- The white of a toy figure's single eye: a ball 22 mm across, set for good in the head and looking straight ahead.
- Yearly need: 100,000.
- Measured from the ball's centre, forward positive:
  - Lens, polycarbonate, cemented in front: its flat seat lies at +6.4 mm. It has a round spigot of 14.9 mm that reaches 2.5 mm behind the seat.
  - Head, ABS: two curved ribs, 6 mm wide, end at −8 mm. Their inner faces lie on a 12.1 mm circle round the eye's axis.
  - The eyelids are a shell of 11.2 mm inner radius and must not be touched.
  - The tips of the neck turn behind the eye and come as far forward as −10.8 mm.
- The eye must be true before the lids go on, since nothing can adjust it later.
- A thumb may push on the lens with 20 N.

Both neighbours take solvent cement, so white ABS is the simple choice, with nothing to paint.

The ball is cut flat at −8 mm, and that face is cemented on the ribs. A 12 mm ring on it drops between them with 0.1 mm of play, so the eye is centred and aimed as soon as it is seated. The ring is 1.8 mm long and ends 1 mm short of the neck's tips.

In front, a 15.0 mm bore takes the lens's spigot, again with 0.1 mm for cement. The bore runs on almost straight into the ball, narrowing by 1° a side, so a plain core draws out forward. It leaves 3.6 mm of wall at the equator and 2.8 mm at the back, where the thumb's push goes into the ribs.

The mould parts at the equator, and its line is hidden under the lids.

The model, in FreeCAD:

```python
"""Eye carrier. The white of the eye: a hollow ball with a seat for the lens, and a flat back with a pilot."""

import math
import FreeCAD as App
import Part
from FreeCAD import Vector

DRAFT = 1
LEAD_IN, SHOULDER_GAP = 0.3, 0.3
EYE_D = 22
LENS_D, LENS_LAND = 17.4, 0.3
EYE_WALL = 2.8
EYE_BACK = -8
PILOT_D, PILOT_L, PILOT_WALL = 12, 1.8, 1.4  # a ring on its back, between the ribs
SPIGOT_D = 15
SPIGOT_L = 2.5
LENS_RIM = math.sqrt(EYE_D**2 - LENS_D**2) / 2
LENS_SEAT = LENS_RIM - LENS_LAND


def tan(degrees):
    return math.tan(math.radians(degrees))


def turned(points):
    """A solid of revolution about Z through the corners (r, z)."""
    corners = [Vector(r, 0, z) for r, z in points]
    profile = Part.Face(Part.makePolygon(corners + corners[:1]))
    return profile.revolve(Vector(0, 0, 0), Vector(0, 0, 1), 360)


def eye_room():
    """The inside of the eyeball, with the bore for the lens's spigot."""
    hole, inner = SPIGOT_D / 2, EYE_D / 2 - EYE_WALL
    seat = LENS_SEAT - SPIGOT_L - SHOULDER_GAP
    low = hole - inner * tan(DRAFT)
    floor = EYE_BACK + EYE_WALL
    turn = Vector(low, 0, -math.sqrt(inner**2 - low**2))
    corner = Vector(math.sqrt(inner**2 - floor**2), 0, floor)
    middle = turn + corner
    middle = middle * (inner / middle.Length)
    outline = Part.makePolygon([
        corner,
        Vector(0, 0, floor),
        Vector(0, 0, LENS_SEAT),
        Vector(hole + LEAD_IN, 0, LENS_SEAT),
        Vector(hole, 0, LENS_SEAT - LEAD_IN),
        Vector(hole, 0, seat),
        turn,
    ])
    arc = Part.Arc(turn, middle, corner).toShape()
    profile = Part.Face(Part.Wire(outline.Edges + [arc]))
    return profile.revolve(Vector(0, 0, 0), Vector(0, 0, 1), 360)


def pilot_ring():
    """The ring on the eyeball's back that aims it."""
    r, end = PILOT_D / 2, EYE_BACK - PILOT_L
    return turned([(r, EYE_BACK), (r, end + LEAD_IN), (r - LEAD_IN, end), (r - PILOT_WALL + PILOT_L * tan(2 * DRAFT), end), (r - PILOT_WALL, EYE_BACK)])


back_angle = math.degrees(math.asin(EYE_BACK / (EYE_D / 2)))
seat_angle = math.degrees(math.asin(LENS_SEAT / (EYE_D / 2)))
carrier = Part.makeSphere(EYE_D / 2, Vector(0, 0, 0), Vector(0, 0, 1), back_angle, seat_angle, 360)
carrier = carrier.fuse(pilot_ring()).removeSplitter()
carrier = carrier.cut(eye_room())

result = carrier
Part.show(result)
```
